A robot carriage runs with rollers above and below the overhanging edge of a flat rail. The rail needs a straight seat on a welded tube beam that is not straight enough by itself.

Datum: the rail's outer edge, x inward.
- Rail: 59.6 wide, 11 thick, 2,990 long, held by fifteen M6 × 20 screws at x 40, 200 apart.
- Rollers and their studs fill x 0 to 13 under the rail.
- A fence that the rail is pushed against begins at x 59.6.
- Beam: mild steel tube, 5 wall, its sides at x 15 and 115, its corners rounded to 10, so that its top is flat from x 25 to 105. It may be tapped together with this part.
- One roller presses down with up to 3.6 kN at x 6, or lifts with 2.3 kN.
- The seat is finished after the beam is welded.
- 120 a year.

Grinding the beam itself would thin its 5 mm wall wherever the tube bows. A separate strip gives the grinder its own stock, and it can be stitch-welded on first and ground flat afterwards.

It is bright S235 flat bar, sawn to the rail's 2,990. The strip covers x 20 to 55. Its outer edge stays 7 clear of the rollers, yet comes close enough that a roller load has a lever of only 14: 3.6 kN × 14 mm = 50 N m on the rail. Inward it ends 4.6 before the fence.

The strip's outermost 5 hangs over the beam's round corner, up to 1.3 clear of it. The rail, held down by its screws at x 40, presses on that edge with at most 3.6 kN × 34 / 20 = 6.1 kN. Spread over some 50 of length, this bends the strip with 6,100 × 5 / (50 × 5.5² / 6) = 121 MPa, about half of S235's yield, so it holds between the stitches too.

Finished thickness is 5.5. The screws reach 9 below the rail, so they hold in the whole strip and 3.5 of the beam's wall. The fifteen threads are therefore cut through both in one go, after welding.

The part in CadQuery (millimetres):

```python
"""Rail pad. x grows outward, and the rail's outer edge lies at x = 215; z = 0 is the beam's top."""

import cadquery as cq

PAD_T, RAIL_PAD = 5.5, (160, 195)  # bar welded on the beams, then ground as the seat of the rail: thickness, and the two edges
RAIL_L = 2990
RAIL_SCREW_X = 175
RAIL_YS = tuple(200 * k for k in range(-7, 8))
THREAD_D = 6

inner, outer = RAIL_PAD

bar = (
    cq.Workplane("XY", origin=((inner + outer) / 2, 0, 0))
    .box(outer - inner, RAIL_L, PAD_T, centered=(True, True, False))
    .faces(">Z")
    .workplane(origin=(0, 0, PAD_T))
    .pushPoints([(RAIL_SCREW_X, y) for y in RAIL_YS])
    .hole(THREAD_D)
)

result = bar
```
